A hinged lid over the height dial of a robotic mower. Datum: x behind the drive axle, y from the centre line, z above the lawn, mm.

- The body's opening is 154 wide from x -58 back. The top of a fixed cover ends at x -60.7.
- Pivot axis at x -38, z 219. The body has slots for pins there, 6.3 wide, open below, reaching to y ±83. Fingers on the fixed cover shut them under the pins, at z 215.9.
- Ledges in the body at z 222, x 25 to 95, beyond y ±72. Each has a round lobe 8 across at (60, ±70.6), which holds a magnet 4 x 2, its face at z 221.7.
- Under it: the dial, 56 across at x 123, top at z 233.6.
- Lamps at x 172 and keys behind them must stay in view with it shut.
- One finger opens it. It stays open by itself and doesn't rattle shut.
- Sun, rain, occasional knocks. 20,000 a year.

ASA keeps its colour in the sun, and injection moulding makes the hinge part of the piece. The wall is 2.5 mm, crowned across and rising to z 250 at the back, so it clears the dial by about 13 mm and sheds most of the rain.

It ends in a bow between x 131 and 151. That covers the dial, leaves lamps and keys in view, and gives a finger the free edge to lift.

Two ears, 3.2 mm thick, hang down to the pivot and carry pins 5.9 mm at their tips, moulded on by slides. It swings through 104°, past upright, so its own weight keeps it open.

A foot on each side stands on the ledge and holds a 4 x 2 magnet, 0.6 mm from the one in the body. The feet take the knocks and the magnets never touch. The top also has a fine groove along its front and sides, and a shallow sunk field. The field's front end is its lowest and keeps a puddle about 1 mm deep after rain; the rest runs off.

The part in build123d (millimetres):

```python
"""Hatch."""

import math
from build123d import *

STEPS = 4  # sections from one station to the next where a call gives no number; both calls here give one
HATCH = [(-58, 76, 226, 57, 232, 233, 0), (-46, 76, 227, 57, 234, 235, 0), (-42, 76, 227, 58, 234.5, 235.5, 2), (22, 76, 232, 60, 242.5, 244.5, 2),
         (26, 76, 232, 60, 243, 245, 0), (90, 76, 233, 63, 246, 249, 0), (156, 76, 233, 64, 247, 250, 0)]
HATCH_FIELD, HATCH_BLENDS = (50, 46), (2, 1.5, 1, 1, 20, 1, 1, 1.5, 2)
HATCH_END = [(131, 78), (144, 63), (151, 0)]
HATCH_WALL = 2.5
HATCH_LINE, HATCH_LINE_R, HATCH_LINE_W, HATCH_LINE_DEEP = [(-51, 53), (124, 59)], 10, 1.3, 0.4  # the fine groove along the front and sides of its flat top
PIVOT_X, PIVOT_Z, PIVOT_D, PIVOT_END = -38, 219, 6, 83
EAR_Y, EAR_T, EAR_R, EAR_TOP = 74.7, 3.2, 8, (227, 228.5)
LEDGE_X = 60
LEDGE_Z = 222
CATCH_Y, CATCH_MAGNET, CATCH_GAP, CATCH_TOP, CATCH_SLOPE = 70.6, (4, 2), 0.6, 235.6, 40  # magnets that keep the hatch shut
DRAFT = 1
PIN_DRAFT = 0.6
GLUE = 0.1  # play of a glued seat


def flip(p):
    x, y, z = p
    return Vector(x, -y, z)


def faired(rows, steps=STEPS):
    """Sections between the stations, on a fair curve through each line. Long spans stay straight, short ones turn."""
    lines = []
    for line in zip(*rows):
        line = [Vector(p) for p in line]
        spans = [(b - a).length for a, b in zip(line, line[1:])]
        chords = [(b - a) / h for a, b, h in zip(line, line[1:], spans)]
        ends = [Vector(0, math.copysign(1, way.Y), 0) if p.Y == 0 and way.Y else way for p, way in ((line[0], chords[0]), (line[-1], chords[-1]))]  # square to the middle plane
        ways = [ends[0], *((p * g ** 1.5 + q * h ** 1.5).normalized() for p, q, g, h in zip(chords, chords[1:], spans, spans[1:])), ends[1]]
        lines.append([a * (1 + 2 * t) * (1 - t) ** 2 + p * h * t * (1 - t) ** 2 + b * t * t * (3 - 2 * t) + q * h * t * t * (t - 1)
                      for a, b, p, q, h in zip(line, line[1:], ways, ways[1:], spans) for t in (k / steps for k in range(steps))] + [line[-1]])
    return [list(row) for row in zip(*lines)]


def inward(net):
    """At each point of a net, the step that goes one millimetre into the wall; mitred at creases."""
    out = []
    for before, row, after in zip([net[0], *net], net, [*net[1:], net[-1]]):
        steps = []
        for j, p in enumerate(row):
            along = after[j] - before[j]
            normals = [(row[k + 1] - row[k]).cross(along).normalized() for k in (max(j - 1, 0), min(j, len(row) - 2))]
            steps.append((normals[0] + normals[1]) / (1 + normals[0].dot(normals[1])))
        out.append(steps)
    return out


def sunk(net, steps, depth):
    return [[p + n * depth for p, n in zip(row, way)] for row, way in zip(net, steps)]


def blended(points, blends):
    """A line through the points with its creases blended over the given lengths; a blend of 0 stays sharp."""
    poles, knots = [points[0]], [0] * 4
    for a, p, b, d in zip(points, points[1:], points[2:], blends):
        if d:
            poles += [p + (a - p) / math.hypot(2.2, (a - p).length / d), p, p + (b - p) / math.hypot(2.2, (b - p).length / d)]
        else:
            poles.append(p)
            knots += [knots[-1] + k for k in range(1, len(poles) - len(knots) + 1)]
            knots += [knots[-1] + 1] * 3
    poles.append(points[-1])
    knots += [knots[-1] + k for k in range(1, len(poles) - len(knots) + 1)]
    return Edge.make_bspline(poles, knots + [knots[-1] + 1] * 4, 3)


def lofted(net, blends):
    return Shell.make_loft([Wire([blended(row, blends)]) for row in net]).face()


def border(face, start, end):
    """The edge of a face that runs from start to end."""
    return min(face.edges(), key=lambda e: min((e @ 0 - a).length + (e @ 1 - b).length for a, b in ((start, end), (end, start))))


def wall(outer, inner, blends):
    """A wall between two lofts, closed by its rims and its flat ends."""
    skins = [(lofted(net, blends), net) for net in (outer, inner)]
    faces = [face for face, _ in skins]
    for k in 0, -1:
        rims = [Edge(border(face, net[0][k], net[-1][k]).wrapped.Oriented(faces[0].edges()[0].wrapped.Orientation())) for face, net in skins]
        faces.append(Face.make_surface_from_curves(*rims))
        ends = [border(face, net[k][0], net[k][-1]) for face, net in skins]
        faces.append(Face(Wire([ends[0], Edge.make_line(outer[k][0], inner[k][0]), ends[1], Edge.make_line(outer[k][-1], inner[k][-1])])))
    return Solid(Shell(faces))


def hatch_net(depth):
    rows = []
    for x, edge_y, edge_z, crease_y, crease_z, top, field in HATCH:
        crown = lambda y: top - (top - crease_z) * (y / crease_y) ** 2
        half = [(x, 0, top - field), (x, HATCH_FIELD[1], crown(HATCH_FIELD[1]) - field), (x, HATCH_FIELD[0], crown(HATCH_FIELD[0])), (x, crease_y, crease_z),
                (x, edge_y - 0.8, edge_z + 1), (x, edge_y - 0.6, edge_z - 6)]
        rows.append([flip(p) for p in half[:0:-1]] + [Vector(p) for p in half])
    net = faired(rows, 3)
    steps = inward(net)
    for way in steps:
        for n in way:
            n.X = 0
    return faired(sunk(net, steps, depth), 2)


def lean(height, angle=DRAFT):
    return abs(height) * math.tan(math.radians(angle))


def mirrored(points):
    """Points of the right side, and their twins on the left."""
    return [(x, -y, *rest) for x, y, *rest in points] + list(points)


def around(points):
    """A closed outline from the points of its right side."""
    return list(points) + [(x, -y) for x, y in points[::-1] if y]


def outline(points, radius=0, grow=0):
    """A flat face with round corners, drawn grow further out."""
    if sum(a[0] * b[1] - b[0] * a[1] for a, b in zip(points, points[1:] + points[:1])) < 0:
        points = points[::-1]
    with BuildSketch() as sketch:
        Polygon(*points, align=None)
        if radius:
            fillet(sketch.vertices(), radius)
        if grow:
            offset(amount=grow, kind=Kind.INTERSECTION)
    return sketch.sketch.face()


def oblong(x0, x1, half, radius=0, grow=0):
    return outline(around([(x0, half), (x1, half)]), radius, grow)


def tapered(face, root, tip, angle=DRAFT):
    """The face at the height root, drawn to tip with draft."""
    way = (0, 0, abs(tip - root))
    solid = Solid.extrude_taper(face, way, angle) if angle else Solid.extrude(face, way)
    return (solid if tip > root else solid.mirror(Plane.XY)).moved(Pos(0, 0, root))


def cone(d, root, tip, angle=DRAFT):
    """Along z with draft, d across at its tip."""
    plane = Plane((0, 0, root), x_dir=(1, 0, 0), z_dir=(0, 0, tip - root))
    return Solid.make_cone(d / 2 + lean(tip - root, angle), d / 2, abs(tip - root), plane) if angle else Solid.make_cylinder(d / 2, abs(tip - root), plane)


def peg(d, root, tip, angle=DRAFT):
    add(cone(d, root, tip, angle))


def above(solid, skin):
    """What a lofted skin leaves of a solid on its upper side."""
    return max(solid.split(skin, Keep.ALL), key=lambda part: part.center().Z)


def hatch_plain():
    with BuildPart() as hatch:
        add(wall(hatch_net(0), hatch_net(HATCH_WALL), HATCH_BLENDS))
        with BuildSketch(Plane.XY.offset(210)):
            with BuildLine():
                corner, shoulder, middle = HATCH_END
                back = ThreePointArc(shoulder, middle, (shoulder[0], -shoulder[1]))
                Polyline(back @ 1, (corner[0], -corner[1]), (170, -corner[1]), (170, corner[1]), corner, back @ 0)
            make_face()
        extrude(amount=50, mode=Mode.SUBTRACT)
        (x0, y0), (x1, y1) = HATCH_LINE
        line = band(lambda grow: outline(around([(x0, y0), (x1 + 2 * HATCH_LINE_R, y1)]), HATCH_LINE_R, grow), 0, HATCH_LINE_W)
        add(above(tapered(line, 252, 228, PIN_DRAFT).split(Plane.YZ.offset(x1), Keep.BOTTOM), lofted(hatch_net(HATCH_LINE_DEEP), HATCH_BLENDS)), mode=Mode.SUBTRACT)
        with BuildSketch(Plane.XZ, mode=Mode.PRIVATE) as ear:
            with BuildLine():
                chin = ThreePointArc((PIVOT_X - EAR_R, PIVOT_Z - 1), (PIVOT_X, PIVOT_Z - EAR_R), (PIVOT_X + EAR_R, PIVOT_Z - 1))
                Polyline(chin @ 1, (PIVOT_X + EAR_R + 4, EAR_TOP[1]), (PIVOT_X - EAR_R - 4, EAR_TOP[0]), chin @ 0)
            make_face()
        ear = Solid.extrude(ear.sketch.face().moved(Pos(0, -5)), (0, 10, 0)) & tapered(oblong(-60, -20, EAR_T / 2), EAR_TOP[1] + 1, PIVOT_Z - EAR_R - 1, PIN_DRAFT)
        with Locations(*mirrored([(0, EAR_Y - EAR_T / 2)])):
            add(ear)
        magnet_d, magnet_h = CATCH_MAGNET
        foot = cone(magnet_d + 3, CATCH_TOP + 5, LEDGE_Z).split(Plane.XY.offset(CATCH_TOP).rotated((-CATCH_SLOPE, 0, 0)), Keep.BOTTOM)
        foot -= [cone(magnet_d + GLUE, LEDGE_Z, LEDGE_Z + CATCH_GAP / 2 + magnet_h, 0), cone(magnet_d - 1.2, LEDGE_Z, LEDGE_Z + 9)]
        with Locations(Location((LEDGE_X, CATCH_Y)), Location((LEDGE_X, -CATCH_Y), 180)):  # feet, on the shell's ledges
            add(foot)
    return hatch.part


def band(shape, middle, width):
    """A strip round an outline; shape gives that outline grown by an amount."""
    return Face(shape(middle + width / 2).outer_wire(), [shape(middle - width / 2).outer_wire()])


with BuildPart() as hatch:
    add(hatch_plain())
    with Locations(*[Location((PIVOT_X, 0, PIVOT_Z), (side * 90, 0, 0)) for side in (-1, 1)]):
        peg(PIVOT_D - 0.1, EAR_Y - 1, PIVOT_END, PIN_DRAFT)

result = hatch.part
```
